This part holds a NEMA 23 stepper on the end of a 40 × 20 mm aluminium beam. Heights are from the beam's back, which lies on a bench, so nothing may stand below it.

- Motor: axis at height 43 on the centre line, body 56.4 square, pilot 38.1 × 1.6, four 5 mm holes on a 47.14 square in a 5 mm flange, fixed by M4 × 12 screws from the motor's side.
- Shaft: 6.35 mm, 21 long. A coupling must grip it up to 12.5 mm inside the beam's end.
- Beam end: two M4 threads, 14 deep, at ±10, height 10, and two 3.03 mm reamed holes, 4.5 deep, at ±16, height 16.8.

The motor weighs 0.7 kg and gives up to 0.95 N m. Its shaft must line up with a ball screw that runs above the same beam, its axis also at height 43; the coupling forgives 0.15 mm. Quantity: 900 a year, indoors.

The shaft sets the thickness. It is 21 mm long and must reach 12.5 mm past the beam's end, so the plate can be 8.5 mm at most. I make it 8, from 6061 flat bar, which gives the motor screws 7 mm of thread.

Alignment comes from one set-up: the 38.15 mm pilot seat, 2 mm deep, and the two dowel holes are cut together. The dowel holes go right through so they can be reamed from the motor's side, and the motor then covers them. Dowels are pressed in here and slip into the beam.

The two beam screws sit just below the motor's body, and their heads sink into 4.4 mm counterbores. The lower edge stops 0.3 mm above the beam's back; a plate standing proud would bend the beam when it is bolted down. Black anodised, with seats and threads masked.

The part in CadQuery (millimetres):

```python
"""Motor plate. The beam's end lies on z = 0, the motor on z = PLATE_T."""

import cadquery as cq

CLEAR = {2.5: 2.9, 3: 3.4, 4: 4.5}
CBORE = {2.5: 5, 3: 6, 4: 8}
CBORE_DEPTH = 4.4
DOWEL_SEAT_D = 2.98
EDGE = 0.3  # broken edges and lead-ins
PLATE_T = 8
AXIS_H = 43
BEAM_H = 20
SLOT_X = 10
PORTS = [(s * SLOT_X, BEAM_H / 2) for s in (-1, 1)]
DOWELS = [(s * 16, 16.8) for s in (-1, 1)]
MOTOR_SQUARE = 47.14
PILOT_D = 38.1
MOTOR_HOLES = [(i * MOTOR_SQUARE / 2, j * MOTOR_SQUARE / 2) for i in (-1, 1) for j in (-1, 1)]
MOTOR_PLATE_W, MOTOR_PLATE_H, PLATE_R = 56.4, 71, 3
PILOT_SEAT_D, PILOT_SEAT_DEPTH, SHAFT_HOLE_D = PILOT_D + 0.05, 2, 14
PLATE_RELIEF = 0.3  # the plate stops short of the beam's back, so that only the beam lies on the bench


def plate_outline(width, bottom, height):
    """A cross plate, rounded at its two upper corners."""
    return (
        cq.Sketch()
        .push([(0, (bottom + height) / 2)])
        .rect(width, height - bottom)
        .reset()
        .vertices(">Y")
        .fillet(PLATE_R)
        .reset()
    )


plate = (
    cq.Workplane("XY")
    .placeSketch(plate_outline(MOTOR_PLATE_W, PLATE_RELIEF, MOTOR_PLATE_H))
    .extrude(PLATE_T)
    # NEMA 23 face: pilot seat and four M4
    .faces(">Z")
    .workplane(origin=(0, AXIS_H, PLATE_T))
    .cboreHole(SHAFT_HOLE_D, PILOT_SEAT_D, PILOT_SEAT_DEPTH)
    .faces("<Z or >Z")
    .edges()
    .chamfer(EDGE)
    .faces(">Z")
    .workplane(origin=(0, AXIS_H, PLATE_T))
    .pushPoints(MOTOR_HOLES)
    .hole(4)
    .faces(">Z")
    .workplane(origin=(0, 0, PLATE_T))
    .pushPoints(PORTS)
    .cboreHole(CLEAR[4], CBORE[4], CBORE_DEPTH)
    .faces(">Z")
    .workplane(origin=(0, 0, PLATE_T))
    .pushPoints(DOWELS)  # through, so that they are reamed with the pilot seat; the motor covers them
    .hole(DOWEL_SEAT_D)
)

result = plate
```
